To make a mixer's tool spin as it circles the bowl, this gear rolls inside a fixed ring of 68 teeth, module 1.5, 20° pressure angle and 10 mm face, with its axis 36 mm from the ring's. It sits on the tool's 12 mm shaft with a 4 mm parallel key, between a circlip and the upper face of a ball bearing whose inner ring is 19.2 mm across. Counted from that face, the ring's teeth lie from 5 to 15 mm, and the casting round the bearing, 35 mm across, rises to 3.5 mm. The torque is 7 Nm, the gear turns greased at up to 630 rpm on its carrier, and 4,000 are needed each year.

The tooth count follows from ring and orbit: 68 − 2 × 36 / 1.5 = 20. At a pitch radius of 15 mm, 7 Nm makes 467 N on the teeth. Over the full 10 mm face that is about 100 MPa at the root, which case-hardened 16MnCr5 bears easily. The hard case is there for wear, since these teeth work whenever the mixer runs.

With a tip diameter of 33 mm the teeth would rub on the casting if they started at the bearing. A plain hub 5 mm long lifts them level with the ring and clears the casting by 1.5 mm. The hub is 19 mm across, so it presses on the bearing's inner ring only.

The keyway is 1.8 mm deep and runs right through, so it can be broached in one pass. Over its corners the hub's wall is thinnest, at 1.45 mm; under the teeth there is about 5 mm. Blank and bore are turned from bar before the teeth are cut.

The part in CadQuery (millimetres):

```python
"""Planet gear."""

from math import acos, cos, degrees, radians, sin, tan
import cadquery as cq

MODULE = 1.5
PLANET_T = 20
BACKLASH = 0.12
GEAR_W = 10


def polar(r, angle):
    return r * cos(radians(angle)), r * sin(radians(angle))


def tooth_flank(teeth, radii, backlash, module=MODULE):
    """(radius, half angle of the tooth) along an involute of 20 degrees."""
    pitch = module * teeth / 2
    involute = lambda r: degrees(tan(a := acos(min(pitch * cos(radians(20)) / r, 1))) - a)
    return [(r, 90 / teeth - degrees(backlash / 2 / pitch) + involute(pitch) - involute(r)) for r in radii]


def gear_flank(teeth):
    pitch = MODULE * teeth / 2
    (root, half), *flank = tooth_flank(teeth, [pitch + MODULE * k for k in (-1.25, -0.95, -0.5, 0, 0.5, 1)], BACKLASH)
    return [(root, flank[0][1] + degrees(0.35 / root)), *flank]


def draw_gear(sketch, teeth):
    """Adds the closed outline of the gear to a workplane."""
    flank = gear_flank(teeth)
    for k in range(teeth):
        up, down = ([polar(r, 360 * k / teeth + s * half) for r, half in flank] for s in (-1, 1))
        sketch = sketch.lineTo(*up[0]) if k else sketch.moveTo(*up[0])
        sketch = (
            sketch.lineTo(*up[1])
            .spline(up[2:], includeCurrent=True)
            .lineTo(*down[-1])
            .spline(down[-2:0:-1], includeCurrent=True)
            .lineTo(*down[0])
        )
    return sketch.close()


PLANET_KEY = (4, 12, 12, 299.5, 2.5, 1.8)


def tip_d(teeth):
    return MODULE * (teeth + 2)


def keyway(key):
    width, _, shaft, _, _, depth = key
    return cq.Workplane("XY", origin=(0, 0, -1)).box(shaft / 2 + depth, width, 40, centered=(False, True, False))


bore, hub, tip = 12 / 2, 19 / 2, tip_d(PLANET_T) / 2
edge = 0.3
top = 5 + GEAR_W

blank = (
    cq.Workplane("XZ")
    .polyline([
        (bore, 0), (hub - edge, 0), (hub, edge), (hub, 5),
        (tip, 5), (tip, top - edge), (tip - edge, top), (bore, top),
    ])
    .close()
    .revolve(360, (0, 0, 0), (0, 1, 0))
)

tooth_gaps = draw_gear(cq.Workplane("XY", origin=(0, 0, 5)).circle(tip + 1), PLANET_T).extrude(GEAR_W)

result = blank.cut(tooth_gaps).cut(keyway(PLANET_KEY))
```
